A spring-loaded carriage in a gripper drive is open at one end, and this part closes it. Seen along the lead screw's axis, the carriage slides in a bay of 20 × 21.3 mm with 5.25 mm corners, centred 1.9 mm above the axis. The carriage has 0.1 mm of play there in all. The part must not rub there, and has 3 mm of length. The carriage offers two M2.5 threads at ±6.6 mm across and 8.7 mm up, for countersunk screws with heads 4.7 mm across and 1.5 mm high. A screw and a shim, both 8 mm in diameter, pass through on the axis. A coil spring of 16.8 mm outside and 11 mm inside diameter presses on the inner face with 375 N in a grip; a motor stall makes it 617 N in all. The outer face strikes a flat stop whenever the jaws close on nothing. 600 a year, in grease.

Both screws lie above the spring, so the load pries the part open about its top edge, 12.5 mm above the axis. Each screw then sees 375 × 12.5 / 3.8 / 2, about 620 N, and the part bends along the line of the screws.

That calls for steel: 42CrMo4, milled from tempered flat bar. It uses the full 3 mm. Counting only the 9.7 mm left between and beside the two countersinks, a grip bends it at 375 × 8.7 / 14.6, about 225 MPa, and a stall at about 370 MPa.

The outline follows the bay with 0.14 mm of play in all. That puts it only 0.02 mm a side inside the carriage's outline, so the part must be held flush with the carriage while its screws are tightened, or it can rub. A 9 mm hole clears screw and shim by 0.5 mm all round. The countersinks start with a straight rim, 4.9 mm across and 0.4 mm deep, and put the heads 0.1 mm below the face. So the face meets the stop and the screws don't.

The model, in OpenSCAD:

```openscad
// Carriage plate. Its screws draw the springs up to their fitted length

$fn = 96;

RUN_PLAY = 0.04;
SMALL_CLEAR_D = 2.7;
LEG_HOLE_D = 9;
SLIDE_PLAY = 0.1;
END_PLATE_T = 3;
END_PLATE_SINK_D = 4.9;
END_PLATE_RIM = 0.4;
END_PLATE_SCREWS = [[-6.6, 8.7], [6.6, 8.7]];  // ISO 14581 heads, 4.7 across the rim and 1.5 high, lie 0.1 below the face
BAY_W = 20;
BAY_H = 21.3;
BAY_R = 5.25;
BAY_RISE = 1.9;

eps = 0.01;

// Measured from the lead screw's axis.
module bay_section(play = 0) {
    r = BAY_R - play / 2;
    translate([0, BAY_RISE])
        offset(r = r)
            square([BAY_W - play - 2 * r, BAY_H - play - 2 * r], center = true);
}

// 90 degree countersink below a straight rim
module screw_hole() {
    hole_r = SMALL_CLEAR_D / 2;
    sink_r = END_PLATE_SINK_D / 2;
    rim_z = END_PLATE_T - END_PLATE_RIM;
    rotate_extrude()
        polygon([
            [0, -eps],
            [hole_r, -eps],
            [hole_r, rim_z - (sink_r - hole_r)],
            [sink_r, rim_z],
            [sink_r, END_PLATE_T + eps],
            [0, END_PLATE_T + eps]
        ]);
}

difference() {
    linear_extrude(END_PLATE_T)
        bay_section(SLIDE_PLAY + RUN_PLAY);
    translate([0, 0, -eps])
        cylinder(d = LEG_HOLE_D, h = END_PLATE_T + 2 * eps);
    for (p = END_PLATE_SCREWS)
        translate(p)
            screw_hole();
}
```
